The tall corner leg of a small outdoor cat house stands in rain all year, on a foot sole 2 mm thick, and carries up to 250 N down; 2,000 are needed a year. Heights are from the ground: 18 mm thick rails meet its inner edge, 30 mm from the wall's end, at 74 to 104 mm, at 397 to 427 mm and, rising towards it at 7°, with their upper edge at 784 mm, and these rails and the boards between them end in 9 mm thick tongues that reach 7.5 mm past that edge. A side wall 18 mm thick butts against the leg's inner face, flush with the wall's end, and the roof's underside passes over at the same 7°, 787 mm up at the wall's end.

The leg must hold three rails, a stack of boards and a side wall. I use planed spruce, 30 x 18 mm, sawn, routed and painted. Load does not set the section: 250 N on the grooved part is about 0.5 MPa.

One groove, 9.6 mm wide and 8 mm deep, takes boards and rail tongues alike, with 0.6 mm for paint and 0.5 mm at the ends. A 1.2 x 20 mm brad, skewed at 25° through each board's end from inside, bites about 8 mm into the groove's floor; only the lowest board between two rails stands loose. The groove starts at the bottom rail and runs out at the top, so the leg below stays solid.

Countersunk holes for 3.5 x 45 screws enter the outer edge at 85, 413 and 769 mm. They cross the 22 mm of wood behind the groove and leave about 22 mm of screw in each rail. Two more holes, at 178 and 676 mm, go through the weather face 9 mm from the outer edge, which is the middle of the side wall. The top is cut at 7° to lie under the roof.

The part in OpenSCAD (millimetres):

```openscad
// Entrance long post.

$fn = 96;

depth = 515;
eave_z = 724;
slope = 7;
frame_w = 30;
frame_t = 18;
ease = 1.5;
bottom_z = 74;
middle_z = 397;
groove_d = 8;
fit = 0.6;
head_d = 10;
gable_screw_y = 1;  // above the sloping rail's centre line
corner_screw_z = [178, 676];
slat_t = 9;
cap_floor = 2;
frame_screw = [3.5, 45];
corner_screw = [3.5, 35];
clear_d = [[3, 3.5], [3.5, 4]];
groove_w = slat_t + fit;
half = frame_w / 2;  // a member's centre
core = (frame_w - groove_d) / 2;  // the middle of the wood behind its groove
middle_core = (frame_w + head_d - groove_d) / 2;  // above a middle rail's underside, half way between its grooves
rise = tan(slope);
run = cos(slope);
eps = 0.01;

post_top = eave_z + rise * (depth - half);
gable_screw_z = post_top - rise * half - half / run + gable_screw_y;
rail_screws = [middle_z + middle_core];

// Planed timber along x, its top cut to the slope
module timber() {
    side = half + 1;
    intersection() {
        translate([cap_floor, 0, 0])
            rotate([90, 0, 90])
                linear_extrude(post_top + frame_w)
                    offset(r = ease)
                        square([frame_w - 2 * ease, frame_t - 2 * ease], center = true);
        linear_extrude(frame_t + 2, center = true)
            polygon([
                [cap_floor - 1, -side],
                [post_top + rise * side, -side],
                [post_top - rise * side, side],
                [cap_floor - 1, side],
            ]);
    }
}

// The groove's round end lies beyond its start; it runs out at the top
module groove() {
    start = bottom_z;
    end = post_top + frame_w;
    translate([0, half, 0])
        rotate([90, 0, 0])
            linear_extrude(2 * groove_d, center = true)
                hull()
                    for (x = [start, end])
                        translate([x, 0])
                            circle(d = groove_w);
}

// Clearance hole along +z with a 90 degree countersink at z = 0
module screw_hole(screw, length) {
    head_r = screw[0];
    translate([0, 0, -eps]) {
        cylinder(h = length + 2 * eps, d = lookup(screw[0], clear_d));
        cylinder(h = head_r + eps, r1 = head_r + eps, r2 = 0);
    }
}

difference() {
    timber();
    groove();

    for (z = concat([bottom_z + core], rail_screws, [gable_screw_z]))
        translate([z, -half, 0])
            rotate([-90, 0, 0])
                screw_hole(frame_screw, frame_w);

    for (z = corner_screw_z)
        translate([z, frame_t / 2 - half, -frame_t / 2])
            screw_hole(corner_screw, frame_t);
}
```
